A belt-driven spray pump stands on two steel crossbars and must slide to fit and tighten its belt.

- Datum: the bars' top, under the crank's axis. x points away from the motor, y toward the belt.
- Pump: 9 kg, feet at z 48, M8 threads at x −10 and 80, y ±18.
- Bars: 32 mm wide, at x −15 and 150, with M8 clearance holes at y ±68.
- Slide: 20 mm toward the motor, 25 mm away.
- Belt pull: 300 N toward the motor, at y 122, z 106.
- The belt guard's rear face is at y 95. The 25 mm crankshaft passes through a slot in it, x −35 to 40, z 91 to 121. That slot should stay covered round the shaft.
- Spray chemicals and vibration.
- Five a year.

The belt pulls along x, so a hat section that runs that way takes the pull in the plane of its two webs. Folded from 3 mm S235 it is 104 mm wide and 48 high, which lifts the pump to its belt line. Four 9 mm holes in the top meet the pump's feet.

The feet of the hat have four slots, 54 × 9 mm, which give the 20 and 25 mm of slide.

The front foot runs on into an upstand 2 mm behind the guard. It moves with the pump and covers the guard's slot. A 28 mm notch, open at the top, lets the pump be lowered in with its 25 mm shaft. But for the notch, the cover is complete up to 17 mm of outward travel. Over the last 8 mm a gap of up to 8 mm opens at the slot's end, so a belt that needs so much should be replaced. Paint keeps off the chemicals.

CAD program (build123d, mm):

```python
"""Pedestal. A hat section; its slots let the pump slide to tension the belt. The origin is under the crank."""

import math
from build123d import *

Z = Vector(0, 0, 1)
SIDES = (-1, 1)
CUT = Mode.SUBTRACT
CLEAR = {3: 3.4, 4: 4.5, 5: 5.5, 6: 6.6, 8: 9, 10: 11, 12: 13.5}
HANDLE_D = 19
HANDLE_Z = 646.5
BASE_BAR_T = 6
BASE_TOP = HANDLE_Z + HANDLE_D / 2 + BASE_BAR_T
PUMP_X, PUMP_Y, PUMP_Z, PUMP_FOOT = 98, -240, 768, 58
PUMP_BAR_X, PUMP_FEET, PEDESTAL_T, PEDESTAL_SCREW_Y = (83, 248), ((-10, 80), 36), 3, 68
BELT_IN, BELT_OUT = 20, 25  # the pump slides this far to take the belt, and to tighten it
SHUTTER_END, SHUTTER_OVER, SHUTTER_NOTCH, SHUTTER_GAP = 65, 22, 28, 2  # an upstand of the pedestal covers the crank's slot in the guard
GUARD_Y = -145


def rounded_edges(points, closed=True):
    """Lines and tangent arcs through corners (u, v) or (u, v, radius)."""
    spots, corners = [Vector(p[0], p[1]) for p in points], []
    for k, p in enumerate(points):
        if len(p) < 3 or not p[2]:
            corners.append((spots[k], None, spots[k]))
            continue
        back, on = (spots[k - 1] - spots[k]).normalized(), (spots[(k + 1) % len(spots)] - spots[k]).normalized()
        half = math.acos(back.dot(on)) / 2
        run = p[2] / math.tan(half)
        corners.append((spots[k] + back * run, spots[k] + (back + on).normalized() * (p[2] / math.sin(half) - p[2]), spots[k] + on * run))
    edges = []
    for k, (start, middle, end) in enumerate(corners):
        if middle is not None:
            edges.append(Edge.make_three_point_arc(start, middle, end))
        following = corners[(k + 1) % len(corners)][0]
        if (closed or k < len(corners) - 1) and (following - end).length > 1e-6:
            edges.append(Edge.make_line(end, following))
    return edges


def outline(points, plane=Plane.XY):
    """A face with those corners, facing as its plane does."""
    area = sum(a[0] * b[1] - b[0] * a[1] for a, b in zip(points, [*points[1:], points[0]]))
    return plane.location * Face(Wire(rounded_edges(points if area > 0 else points[::-1])))


def oblong(u0, u1, v0, v1, r=0):
    return [(u0, v0, r), (u1, v0, r), (u1, v1, r), (u0, v1, r)]


def beside(points, by):
    """The line that runs at a distance to the left of an open one; bends keep their centres."""
    spots = [Vector(p[0], p[1]) for p in points]
    ways = [(b - a).normalized() for a, b in zip(spots, spots[1:])]
    out = []
    for spot, p, a, b in zip(spots, points, [ways[0], *ways], [*ways, ways[-1]]):
        moved = spot + Z.cross(a + b) * (by / (1 + a.dot(b)))
        out.append((moved.X, moved.Y, p[2] - math.copysign(1, a.cross(b).Z) * by) if len(p) > 2 else (moved.X, moved.Y))
    return out


def strip(points, thickness, plane):
    """The section of a bent sheet that lies to the left of a line."""
    return outline([*points, *beside(points, thickness)[::-1]], plane)


def across(x):
    """The plane of (y, z) at x, facing +x."""
    return Plane.YZ.offset(x)


def facing(y):
    """The plane of (x, z) at y, facing -y."""
    return Plane.XZ.offset(-y)


def level(z):
    return Plane.XY.offset(z)


def block(x0, x1, y0, y1, z0, z1, r=0, mode=Mode.ADD):
    """A block with upright edges of radius r."""
    extrude(outline(oblong(x0, x1, y0, y1, r), level(z0)), z1 - z0, mode=mode)


def drill(d, spots, way, depth):
    add([Solid.make_cylinder(d / 2, depth, Plane(spot, z_dir=way)) for spot in spots], mode=CUT)


def flange(start, end, height, thickness, radius, plane=Plane.XY):
    """A flange bent up at right angles from the edge of a sheet that lies on the plane, left of start to end."""
    a, b = plane.from_local_coords((*start, 0)), plane.from_local_coords((*end, 0))
    section = Plane(b, x_dir=(b - a).cross(plane.z_dir), z_dir=a - b)
    out = radius + thickness
    extrude(strip([(0, 0), (out, 0, out), (out, height)], thickness, section), (b - a).length)


t, high, half = PEDESTAL_T, PUMP_Z - PUMP_FOOT - BASE_TOP, 52
x0, x1 = PUMP_BAR_X[0] - PUMP_X - BELT_OUT - 12, PUMP_BAR_X[1] - PUMP_X + BELT_IN + 12
side = [(PEDESTAL_SCREW_Y + 14, 0), (half - t, 0, 2 * t), (half - t, high - t, t)]
front, crank, notch = GUARD_Y - PUMP_Y - SHUTTER_GAP, PUMP_Z - BASE_TOP, SHUTTER_NOTCH / 2
with BuildPart() as pedestal:
    extrude(strip([*[(-p[0], *p[1:]) for p in side], *side[::-1]], t, across(x0)), x1 - x0)
    block(x0, SHUTTER_END, side[0][0], front - 2 * t, 0, t)
    flange((SHUTTER_END, front - 2 * t), (x0, front - 2 * t), crank + SHUTTER_OVER, t, t)
    extrude(outline(oblong(-notch, notch, crank - notch, crank + SHUTTER_OVER + SHUTTER_NOTCH, notch), facing(front)), t, mode=CUT)
    for x in PUMP_BAR_X:
        for y in (-PEDESTAL_SCREW_Y, PEDESTAL_SCREW_Y):
            block(x - PUMP_X - BELT_OUT - 4.5, x - PUMP_X + BELT_IN + 4.5, y - 4.5, y + 4.5, 0, t, 4.5, CUT)
    drill(CLEAR[8], [(x, side * PUMP_FEET[1] / 2, high) for x in PUMP_FEET[0] for side in SIDES], -Z, t)

result = pedestal.part
```
